A show robot's two-finger claw needs a body that carries both finger drives and comes off the arm as a unit; one a year. Everything is measured from the tool flange's face and axis. A metal adapter, 64 x 70 x 8 mm with corners cut off by 7 mm, fills the space just below the face. In each of its edges 35 mm from the axis it has two M3 threads, 14 mm either side of the middle and 4 mm down. The finger drives are 30 mm across, with two M3 threads on an 18 mm circle. Their backs lie in a plane 23 mm behind the axis, their centres 17 mm to either side and 108 mm down. A cable comes down the middle. The claw lifts 0.3 kg, and each finger drive peaks at 2 N m.

I make it one PA12 print: a box of 70 x 76 x 92 mm with 2.8 mm walls, open at both ends, and a 4 mm web inside that carries the drives. The web runs on 31 mm below the box, because the drives hang just under its rim with 1 mm to spare. The middle stays free for the cable.

The top slips over the adapter with 0.2 mm of room on each side. Nylon creeps under a tight screw, so each of the eight M3 screws clamps a headed steel sleeve, 3 mm long. In the flanks the sleeve bridges the wall and the gap, and bears on the adapter itself.

At its peak a drive's screws each see 2 / 0.018 = 111 N, in the plane of the web, where it is stiff. The slot and three small holes in the front are decoration.

The model, in CadQuery:

```python
"""Claw body."""

import cadquery as cq

SERVO_GRIP = 3
LIMITER, LIMITER_HEAD = {3: 5, 4: 6, 5: 8, 6: 9}, {3: (8, 0.5), 4: (9, 1), 5: (14, 1.5), 6: (14, 1.5)}  # headed steel sleeves by screw size
CLAW = (70, 76, 92)
CLAW_PIVOT = (17, 108)
CLAW_WEB_X = -23
CLAW_WALL, CLAW_PLATE, CLAW_SCREW_X = 3, 8, 14  # the claw comes off its plate by four screws in its flanks
MINI_D = 30
MINI_SCREWS = 18
WEB = 4


def clipped(half_x, half_y, clip):
    """A rectangle with its corners cut off at 45 degrees."""
    right = [(half_x - clip, -half_y), (half_x, clip - half_y), (half_x, half_y - clip), (half_x - clip, half_y)]
    return right + [(-x, -y) for x, y in right]


def limited(places, size, length, above=0):
    """The seat of a steel sleeve that takes a screw's force off the nylon. above is what its screw comes through."""
    head, thick = LIMITER_HEAD[size]
    return places.cboreHole(LIMITER[size] + 0.2, head + 0.4, above + thick, depth=above + length)


depth, width, height = CLAW
inside = CLAW_WALL - 0.2
body = (
    cq.Workplane("XY")
    .polyline(clipped(depth / 2, width / 2, 9)).close()
    .polyline(clipped(depth / 2 - inside, width / 2 - inside, 7)).close()
    .extrude(-height)
)

# the web that carries the fingers' servos
web_end = CLAW_PIVOT[1] + MINI_D / 2
for web_width, end in ((width - 5, height), (width - 10, web_end)):
    body = body.union(
        cq.Workplane("XY", origin=(CLAW_WEB_X - WEB, 0, -end))
        .box(WEB, web_width, end - CLAW_PLATE, centered=(False, True, False))
    )

# The screws of the fingers' servos, from the back of the web
back = cq.Plane(origin=(CLAW_WEB_X - WEB, 0, -CLAW_PIVOT[1]), xDir=(0, 1, 0), normal=(-1, 0, 0))
seats = body.copyWorkplane(cq.Workplane(back)).rarray(2 * CLAW_PIVOT[0], MINI_SCREWS, 2, 2)
body = limited(seats, 3, SERVO_GRIP, WEB - SERVO_GRIP)

for side in (-1, 1):
    flank = cq.Plane(origin=(0, side * width / 2, -CLAW_PLATE / 2), xDir=(1, 0, 0), normal=(0, side, 0))
    screws = body.copyWorkplane(cq.Workplane(flank)).pushPoints([(-CLAW_SCREW_X, 0), (CLAW_SCREW_X, 0)])
    body = limited(screws, 3, CLAW_WALL)

front = cq.Workplane("YZ", origin=(depth / 2, 0, 0))
body = body.cut(front.center(14, -40).slot2D(48, 12, 90).extrude(-CLAW_WALL))
body = body.cut(front.center(0, 12 - height).rarray(18, 1, 3, 1).circle(2.5).extrude(-CLAW_WALL))

result = body
```
